A toy vehicle's axle gearbox splits through all its axes, and this is the lower half; 200,000 are needed a year. Measure x from the wheel axle toward the vehicle's middle, y from the centre line, and depth from the joint. Each side has a 5 mm output shaft with a 4 mm inner end at x = 0, gears on 2 mm pins (y = 20.5 to 38.5) at x = 13 and 26, and a motor at x = 38.5. The gears are up to 20.6 mm across and lie between y = 18 and 36.5. The motor is 25 mm long, 20 high and 15 wide, with its front at y = 29, a 6.15 mm nose, a 10 mm tail boss, a 6.2 mm pinion that reaches y = 39.2, and terminals at y = 6 on its side toward the vehicle's middle. Three 2.3 mm screws come from the lid at (-6, 0) and (22, ±14). The hull's bosses, which take 2.3 mm screws 6 mm long through the tray's floor, stand 12.3 mm deep at (9, ±8), and its walls at y = ±40.2. Its ledges lie as deep at x = -8 and 26, from y = ±28 outward. A wheel stalls at 0.18 N m, and misuse presses a shaft's inner end down with 200 N. Motor leads must get out, and heat too.

Since every axis lies in the joint, I make each seat a half round that is open upward. Shafts, pins and motors are then laid in by hand, and the mould needs no slides because its parting follows the seats. ABS is stiff enough and moulds accurately at this volume.

Walls are 1.3 mm with 1° of draft. Pillars 3.6 mm wide carry the gear pins on both sides of each gear. The shaft's inner end lies in a rib 2.8 mm thick, so 200 N presses on it with 200 / (4 × 2.8) = 18 MPa, which ABS stands briefly. The floor alone would not stand it under that rib: even if it were clamped all round at 12 mm, as near as the back wall, 200 N would bend it with 0.93 × 200 / 1.3² = 110 MPa, and ABS yields at about 45. So that rib runs on at full height from the back wall to the screw's boss at (22, ±14). Under the seat it is a beam 2.8 mm thick and 10.2 deep, which bends with 200 × 11.6 × 22 / 33.6 = 1,520 N mm, or 31 MPa. The boss takes 69 N of the load, and as the hull has nothing under it, its screw must share that with the lid. The back wall takes the other 131 N, so a second full-height rib, at y = ±28.3 to ±29.9, runs from it to x = -4.3, across the hull's ledge. Over the 12.7 mm between the two ribs the wall, with 8 mm of floor as its flange (47 mm³), then bends with 131 × 12.7 / 47 = 35 MPa. That leaves little to spare, so a milled ABS tray, screwed to its lid and set on the hull's bosses and ledges, must hold 200 N at both shafts before the mould is cut. Ribs have 0.4 mm fillets at their roots, and the floor's corners 0.75 mm.

A notch 17 mm wide in the inner wall bares both motors' terminals for the leads. Two slots under each motor let heat out. The tray is symmetrical about the centre line, and the same piece, turned round, serves the other axle.

The part in FreeCAD (millimetres):

```python
"""Gearbox tray, drawn upside down: z is the depth from the joint."""

import math
import FreeCAD as App
import Part
from FreeCAD import Vector

THIN, DRAFT = 1.3, 1.0
WALL_FILLET, RIB_FILLET = 0.75, 0.4  # in the corners between walls, and at the roots of ribs and bosses
PILOT = 1.8
CLEAR = 2.5
BOSS = 5.0
PIN_SEAT = 2.06
SHAFT_D = 5
GEAR_SEAT = 4
MODULE = 0.5
Z_MOTOR = 10
Z_PINION = 12
Z_WHEEL = 40
CLUSTER_LENGTH = 7.5
WIDE_LENGTH = 9.5
FIRST_STAGE, STAGE = MODULE * (Z_MOTOR + Z_WHEEL) / 2, MODULE * (Z_PINION + Z_WHEEL) / 2
MOTOR_FLATS = 15
MOTOR_LENGTH = 25
MOTOR_NOSE = 6.15
MOTOR_TAIL = 10
BOX_BACK, BOX_HALF, BOX_DEPTH = -13, 39.5, 12.3
BOX_MOTOR = 2 * STAGE + FIRST_STAGE
BOX_FRONT = BOX_MOTOR + MOTOR_FLATS / 2 + 0.25 + THIN
BOX_Y = {"motor": 29, "first": 36, "second": 32, "output": 28, "pin": 38.5}
BOX_PIN = 18
BOX_SCREWS = [(-6, 0), (22, -14), (22, 14)]
BOX_MOUNTS = [(9, -8), (9, 8)]


def slope(angle):
    return math.tan(math.radians(angle))


def rect(x0, x1, y0, y1, radius=0):
    return [(x0, y0, radius), (x1, y0, radius), (x1, y1, radius), (x0, y1, radius)]


def oval(x, y, length, width):
    return rect(x - length / 2, x + length / 2, y - width / 2, y + width / 2, min(length, width) / 2 - 0.1)


def corners(points, inset, height):
    """Start, end and centre of each corner of an outline (x, y, radius) whose sides are moved in by inset.

    The outline runs counterclockwise and has only right angles.
    """
    spots = [Vector(x, y, height) for x, y, _ in points]
    ways = [(b - a).normalize() for a, b in zip(spots, spots[1:] + spots[:1])]
    found = []
    for k, spot in enumerate(spots):
        u, v = ways[k - 1], ways[k]
        spot = spot + (v - u) * (inset * u.cross(v).z)
        radius = points[k][2] - inset if points[k][2] else 0
        found.append((spot - u * radius, spot + v * radius, spot + (v - u) * radius))
    return found


def rim(turns):
    edges = []
    for k, (start, end, centre) in enumerate(turns):
        edges.append(Part.makeLine(turns[k - 1][1], start))
        if (end - start).Length > 1e-6:
            middle = centre + (start + end - centre * 2).normalize() * (start - centre).Length
            edges.append(Part.Arc(start, middle, end).toShape())
    return Part.Face(Part.Wire(edges))


def taper(points, start, end, draft=DRAFT, inset=0):
    """An extrusion that narrows from start to end; with a negative draft it widens."""
    low = corners(points, inset, start)
    high = corners(points, inset + abs(end - start) * slope(draft), end)
    faces = [rim(low), rim(high)]
    for k in range(len(points)):
        a, b, c, d = low[k - 1][1], low[k][0], high[k][0], high[k - 1][1]
        faces.append(Part.Face(Part.makePolygon([a, b, c, d, a])))
        if points[k][2]:
            faces.append(Part.makeLine(b, c).revolve(low[k][2], Vector(0, 0, 1), 90))
    shell = Part.Shell(faces)
    if shell.Volume < 0:  # the faces must look outward
        shell.reverse()
    return Part.makeSolid(shell)


def rib(points, top, root):
    """A rib or pillar that has its size at the top."""
    return taper(points, top, root, -0.6)


def boss(at, d, top, root):
    return Part.makeCone(d / 2, d / 2 + (root - top) * slope(0.6), root - top, Vector(at[0], at[1], top))


def hole(at, d, start, end):
    return Part.makeCylinder(d / 2, end - start, Vector(at[0], at[1], start))


def seat(x, d, start, end):
    """A hole along y, with its axis in the joint."""
    return Part.makeCylinder(d / 2, end - start, Vector(x, start, 0), Vector(0, 1, 0))


def pilot(at, mouth, floor, d=PILOT):
    """The hole for a thread-forming screw, with its lead-in."""
    r = d / 2 + 0.04
    lead = Part.makeCone(r + 0.3, r, 0.4, Vector(at[0], at[1], mouth))
    core = Part.makeCone(r, r - (floor - mouth) * slope(0.55), floor - mouth - 0.4, Vector(at[0], at[1], mouth + 0.4))
    return lead.fuse(core)


def inside_corners(solid):
    """The edges at which two faces meet in a notch."""
    found = []
    for edge in solid.Edges:
        faces = solid.ancestorsOfType(edge, Part.Face)
        if len(faces) != 2:
            continue
        middle = edge.valueAt(edge.getParameterByLength(edge.Length / 2))
        one, other = [face.normalAt(*face.Surface.parameter(middle)) for face in faces]
        if math.degrees(one.getAngle(other)) > 55 and solid.isInside(middle + (one - other) * 0.001, 1e-6, False):
            found.append(edge)
    return found


def flipped(solids):
    """The solids and their mirror images on the other side of the centre line."""
    return [*solids, *[s.mirror(Vector(0, 0, 0), Vector(0, 1, 0)) for s in solids]]


roof, first, second = BOX_DEPTH - THIN, 2 * STAGE, STAGE
plan, inside, motor_end = rect(BOX_BACK, BOX_FRONT, -BOX_HALF, BOX_HALF, 3), BOX_HALF - 1, BOX_Y["motor"] - MOTOR_LENGTH
pin_start = BOX_Y["pin"] - BOX_PIN

# the tray, with a fillet round its floor
room = taper(plan, 0, roof, inset=THIN)
room = room.makeFillet(WALL_FILLET, [e for e in room.Edges if e.CenterOfMass.z > roof - 0.01])
part = taper(plan, 0, BOX_DEPTH).cut(room)

pillars = [rect(x - 1.8, x + 1.8, y0, y1) for x, face, length in ((first, BOX_Y["first"], CLUSTER_LENGTH), (second, BOX_Y["second"], WIDE_LENGTH))
           for y0, y1 in ((pin_start - 1.2, face - length - 0.2), (face + 0.7, inside))]
back, stop = BOX_BACK + 1, BOX_Y["output"] + 0.3  # two ribs start in the back wall, and bear what presses a shaft's inner end down
bearings = [rect(back, BOX_SCREWS[2][0], 15, 17.8), rect(-4.3, 4.3, 35.6, inside),
            [(back, stop, 0), (-4.3, stop, 0), (-4.3, inside, 0), (-5.9, inside, 0), (-5.9, stop + 1.6, 0), (back, stop + 1.6, 0)]]
cradle = [rect(first + 4.4, BOX_FRONT - 0.8, BOX_Y["motor"] + 0.15, BOX_Y["motor"] + 1.6), rect(first + 3.4, BOX_FRONT - 0.8, 2.2, motor_end - 0.15),
          rect(first + 3.4, BOX_MOTOR - MOTOR_FLATS / 2 - 0.2, 2.2, 19)]

# ribs and bosses, with a fillet wherever they meet the tray or each other
ribs = flipped([rib(points, 0, roof + 0.5) for points in pillars + bearings + cradle])
bosses = [boss(at, BOSS, 0, roof + 0.5) for at in BOX_SCREWS]
part = part.fuse(ribs + bosses).removeSplitter().Solids[0]
part = part.makeFillet(RIB_FILLET, inside_corners(part))

seats = [seat(x, PIN_SEAT, pin_start - 0.1, BOX_Y["pin"] + 0.1) for x in (first, second)]
seats += [seat(0, GEAR_SEAT + 0.2, 12, 20), seat(0, SHAFT_D + 0.2, 30, BOX_HALF + 1), seat(BOX_MOTOR, MOTOR_NOSE + 0.1, BOX_Y["motor"] - 1, BOX_Y["motor"] + 3),
          seat(BOX_MOTOR, MOTOR_TAIL + 0.1, 0.5, motor_end + 1), seat(BOX_MOTOR, 7.2, BOX_HALF - 2, BOX_HALF + 1)]  # the last clears the motor's pinion
notch = Part.makeBox(2.45, 17, 2.5, Vector(BOX_FRONT - 1.45, -8.5, 0))  # bares the motors' terminals
part = part.cut(flipped(seats) + [notch])
part = part.cut(flipped([taper(oval(BOX_MOTOR + x, 16, 2.4, 16), roof - 0.1, BOX_DEPTH + 0.1, draft=-2) for x in (-3, 3)]))  # vents, which lie under the motors in use
part = part.cut([pilot(at, 0, roof) for at in BOX_SCREWS] + [hole(at, CLEAR, roof - 1, BOX_DEPTH) for at in BOX_MOUNTS])

result = part
Part.show(result)
```
